Suction tools are changed with every mould, and this piece is the face they bolt to, at the end of a robot's wrist. From its centre, tools use four M6 screws at ±31 mm across and ±15 mm in height and draw vacuum through the middle, fed by an M6 push-in fitting from below; behind it is a turning block, 49.4 mm wide and 40 mm high, with M5 threads at ±17.5 and ±11 mm. Beside that block, 25 to 31 mm from the middle, stand the wrist's two fixed cheeks; while the piece faces forward, their front edges are 10 mm behind its back. It holds 5 kg centred 60 mm in front while being lifted, facing forward, at up to 15 m/s², its front must stay flat and free of screw heads, and the yearly number is 300.

The tool's screws lie wider than the block behind, so the plate is 80 x 48 mm and overhangs it by 15 mm at each side. The M6 threads can then run right through, and a long screw comes out beside the block and not against it. It does come out in front of a cheek, and an upper one strikes it after 10 mm, so a tool's screws may reach at most 20 mm in from the face, which is 8 mm out of the back.

A thickness of 12 mm follows from the vacuum passage. The fitting's hole enters at mid-thickness from the lower edge and meets a 13 mm port in the middle. That port is 9.5 mm deep and leaves a 2.5 mm floor, so no seal is needed at the back. The M5 heads sink 6 mm, which puts them 1 mm below the face and leaves 6 mm of metal under them.

The lifted load is 124 N, or 8.9 N·m at the plate's back, 72 mm from its centre. Tipping about the block's lower edge, each upper M5 screw carries about 130 N. Milled 6061 is ample, and the edge hole is tapped in a jig.

The model, in build123d:

```python
"""Tool plate."""

from functools import cache
from build123d import *

Y = Vector(0, 1, 0)
Z = Vector(0, 0, 1)
CUT = Mode.SUBTRACT


def grid(us, vs):
    return [(u, v) for u in us for v in vs]


def pair(half, middle=0):
    return (middle - half, middle + half)


CLEAR = {3: 3.4, 4: 4.5, 5: 5.5, 6: 6.6, 8: 9, 10: 11, 12: 13.5}  # ISO 273, medium
SINK = {4: 7.5, 5: 9.5, 6: 11, 8: 15, 12: 20}  # counterbores for ISO 4762
TOOL_PLATE = (80, 48, 12)
TOOL_PORT = (13, 9.5)
TOOL_HOLES, TOOL_PLATE_SCREWS = grid(pair(31), pair(15)), grid(pair(17.5), pair(11))


def prism(axis, corners, start, end, mode=Mode.ADD):
    """Extrudes an outline along x, y or z. A corner is (u, v), or (u, v, radius), on the other two axes."""
    start, end = sorted((start, end))
    plane = {"x": Plane.YZ.offset(start), "y": Plane.XZ.offset(-end), "z": Plane.XY.offset(start)}[axis]
    with BuildSketch(plane) as outline:
        Polygon(*[c[:2] for c in corners], align=None)
        for u, v, radius in [c for c in corners if len(c) == 3 and c[2]]:
            fillet(outline.vertices().sort_by_distance((u, v, 0))[0], radius)
    extrude(outline.sketch, end - start, dir=plane.z_dir, mode=mode)


def rectangle(us, vs, radius=0):
    return [(us[0], vs[0], radius), (us[1], vs[0], radius), (us[1], vs[1], radius), (us[0], vs[1], radius)]


def on(axis, level, points):
    """Points (u, v) on the plane at that level of an axis."""
    return [Vector({"x": (level, u, v), "y": (u, level, v), "z": (u, v, level)}[axis]) for u, v in points]


def rounds(points, way, d, length, mode=Mode.ADD):
    with Locations(*[Plane(origin=p, z_dir=way) for p in points]):
        Cylinder(d / 2, length, align=(Align.CENTER, Align.CENTER, Align.MIN), mode=mode)


def drill(points, way, d, depth):
    rounds(points, way, d, depth, CUT)


def clear(points, way, m, depth, sink=0):
    """Clearance holes, counterbored so deep."""
    drill(points, way, CLEAR[m], depth)
    if sink:
        drill(points, way, SINK[m], sink)


def thread(points, way, m, depth):
    """Holes that are tapped over their whole depth."""
    drill(points, way, m, depth)


@cache
def make_tool_plate():
    """Its face, z = 0, takes the suction tool on four M6. Its height runs along y; the fitting in the lower edge, at -y, feeds the blind port in its middle."""
    w, h, t = TOOL_PLATE
    with BuildPart() as part:
        prism("z", rectangle(pair(w / 2), pair(h / 2), 2), -t, 0)
        clear(on("z", 0, TOOL_PLATE_SCREWS), -Z, 5, t, 6)
        thread(on("z", 0, TOOL_HOLES), -Z, 6, t)
        drill([(0, 0, 0)], -Z, *TOOL_PORT)
        thread([(0, -h / 2, -t / 2)], Y, 6, h / 2)
    return part.part


result = make_tool_plate()
```
